We need a two-blade propeller for a camera drone, turning anticlockwise seen from above. It should push 12.3 N at full throttle on a motor that peaks at 0.33 N·m, and its pitch should be 4.7 inch (119 mm) to suit that motor.

Neighbouring rotor axes are 325 mm apart, and I want at least 40 mm between discs. The propeller sits on a 12 mm round seat, on a 5 mm stud. A washer with a 14 mm flat underside and a nut clamp it from above, and the stud leaves up to 8.8 mm for the hub.

The motor can reach 11,100 rpm unloaded. Crews treat propellers as consumables: they hit grass, get changed in the field, and have to be cheap. Volume is 900 a year, plus spares.

Twisted blades that must be cheap to replace call for a mould, here in PA6-GF30, whose glass fibre keeps thin blades stiff.

The gap allows 285 mm, and I take 279 mm (11 inch), since a larger disc needs less power for the same thrust. The chord's slope falls from 0.36 at 48 mm radius to 0.18 at 104 mm, where 2π × 104 × 0.18 = 118 mm of pitch.

Blades are widest, 25 mm, at 62 mm radius. Thickness goes from 3.8 mm near the hub to 1 mm at the tip, because bending grows inward. Half the thrust, 6.15 N acting about 86 mm out from the 10 x 3.8 mm root, gives roughly 22 MPa if the root is taken as a rectangle. The real arched section is only about half as strong: bending presses its crown with some 46 MPa and pulls its underside with 31 MPa. At 11,100 rpm the blade's own 5.7 g, centred 66 mm out, add a pull of about 500 N, or 18 MPa over the section's 27 mm². That makes about 50 MPa of tension at worst, where moist PA6-GF30 breaks at roughly 100 MPa. The load also repeats, so a spin test is needed. Edges stay 0.8 mm thick so that the melt fills them.

The hub is 13 mm across and 8 mm high, drafted 1° both ways, with a 5.1 mm bore.

The part in CadQuery (millimetres):

```python
"""Propeller CCW. z runs up from the blades' middle plane, 2.8 mm above the seat."""

import cadquery as cq

POD_DRAFT = 1
PROP_D, HUB_D, HUB_H, HUB_BORE, BLADE_Z = 279, 13, 8, 5.1, 2.8
BLADE_EDGE = 0.8  # blunt enough for the melt to fill
BLADE = [  # radius, width, slope of the chord, thickness
    (3, 9, 0, 4.4), (12, 10, 0.3, 3.8), (22, 15, 0.5, 3.2), (34, 20.5, 0.42, 2.8), (48, 24, 0.36, 2.5),
    (62, 25, 0.3, 2.3), (76, 24.5, 0.25, 2.1), (90, 23, 0.21, 1.9), (104, 20, 0.18, 1.7),
    (116, 16.5, 0.16, 1.5), (126, 12.5, 0.15, 1.3), (134, 8.5, 0.14, 1.1), (PROP_D / 2, 4, 0.135, 1)]
CAMBER = ((0.75, 0.55), (0.3, 1), (-0.3, 0.75), (-0.7, 0.37))  # of the half width, of the crown


def blade():
    """The blade along +x of a propeller that turns anticlockwise: flat underneath, cambered on top."""
    sections = []
    for r, width, slope, thickness in BLADE:
        half, edge = width / 2, BLADE_EDGE / 2
        face = [(-half, edge - half * slope), (-half, -edge - half * slope), (half, half * slope - edge), (half, half * slope + edge)]
        crown = [(u * half, u * half * slope + edge + v * (thickness - BLADE_EDGE)) for u, v in CAMBER]
        sections.append(
            cq.Workplane("YZ", origin=(r, 0, 0))
            .polyline(face)
            .spline([face[-1], *crown, face[0]])
            .wire()
            .val()
        )
    return cq.Workplane(obj=cq.Solid.makeLoft(sections))


hub = (
    cq.Workplane("XY")
    .circle(HUB_D / 2)
    .extrude(HUB_H - BLADE_Z, taper=POD_DRAFT)
    .union(cq.Workplane("YX").circle(HUB_D / 2).extrude(BLADE_Z, taper=POD_DRAFT))
)
prop = hub.union(blade()).union(blade().rotate((0, 0, 0), (0, 0, 1), 180))
bore = cq.Workplane("XY").circle(HUB_BORE / 2).extrude(HUB_H, both=True)

result = prop.cut(bore)
```
